Each foot of a dancing toy robot may roll one way only. This part stops the wheel from turning back, and the same part serves both feet.

Requirements, measured from its own pivot axis, in mm:
- It turns on a fixed peg, Ø2, between two faces 6.4 apart.
- The wheel's axle is parallel, 13 away. The wheel's acetal hub has ten saw teeth with radial faces, root R2.6 and tip R3.6. The tooth to be held stands 72° round the hub from the line between axle and pivot.
- Hub and part overlap over 3 next to one of the faces.
- From 10.3 to 11.4 from the axle it passes a window 6.8 wide, centred on that line.
- As the leg swings, the pivot stays 12° to 85° above level, seen from the axle. No spring is available.
- The tread, Ø19, grips the floor with at most 2.5 N.
- No grease; household dust.
- 600,000 a year.

With no spring, weight has to close the pawl, so it must swing freely and the tooth must help to hold it. I mould it in PA6, which runs dry on acetal.

The finger is 3 mm thick and reaches back from the eye to the hub. Its end face is nearly parallel to the tooth's radial face. The tooth's push passes about 1 mm to the side of the pivot that draws the tip inward, so a loaded pawl cannot climb out. Rolling forward, a tooth needs to lift the tip only 0.85 mm, about 4°.

The floor's 2.5 N at 9.5 mm becomes 7.4 N at the hub. On roughly 0.85 by 3 mm of contact that is 3 MPa, which is light for nylon.

The eye is 4.2 mm across, with a 2.15 mm bore. A hub extends it to 6 mm, twice the finger's thickness, to keep the finger square on a thin peg.

The model, in OpenSCAD:

```openscad
// Pawl. About its pivot, with the wheel's axle at -x. The tooth's face draws its tip in.

$fn = 96;

RATCHET_ROOT = 2.6;
RATCHET_TIP = 3.6;
RATCHET_FACE = 72;
PAWL_LONG = 13;
PAWL_T = 3;
PAWL_EYE_R = 2.1;
PAWL_PEG_D = 2;
PAWL_EYE_LONG = 6;  // a hub on the finger's +z face keeps it square on the peg
eps = 0.01;

function polar(r, degrees) = [r * cos(degrees), r * sin(degrees)];

// A through bore with a lead-in at each end.
module bore(d, z0, z1) {
    rotate_extrude()
        polygon([
            [0, z0 - eps], [d / 2 + 0.3, z0 - eps], [d / 2 + 0.3, z0],
            [d / 2, z0 + 0.3], [d / 2, z1 - 0.3],
            [d / 2 + 0.3, z1], [d / 2 + 0.3, z1 + eps], [0, z1 + eps]
        ]);
}

tip = [for (r = [RATCHET_ROOT + 0.15, RATCHET_TIP + 0.5]) polar(r, RATCHET_FACE - 3)];
finger = [
    [PAWL_LONG - 0.8, -PAWL_EYE_R + 0.4],
    [PAWL_LONG, PAWL_EYE_R - 0.1],
    [4, 4],
    tip[1],
    tip[0],
    [3.2, 2.4]
];

module pawl() {
    difference() {
        union() {
            linear_extrude(PAWL_T) {
                translate([-PAWL_LONG, 0]) polygon(finger);
                circle(PAWL_EYE_R);
            }
            translate([0, 0, PAWL_T])
                cylinder(r1 = PAWL_EYE_R - 0.05, r2 = PAWL_EYE_R - 0.1, h = PAWL_EYE_LONG - PAWL_T);
        }
        bore(PAWL_PEG_D + 0.15, 0, PAWL_EYE_LONG);
    }
}

pawl();
```
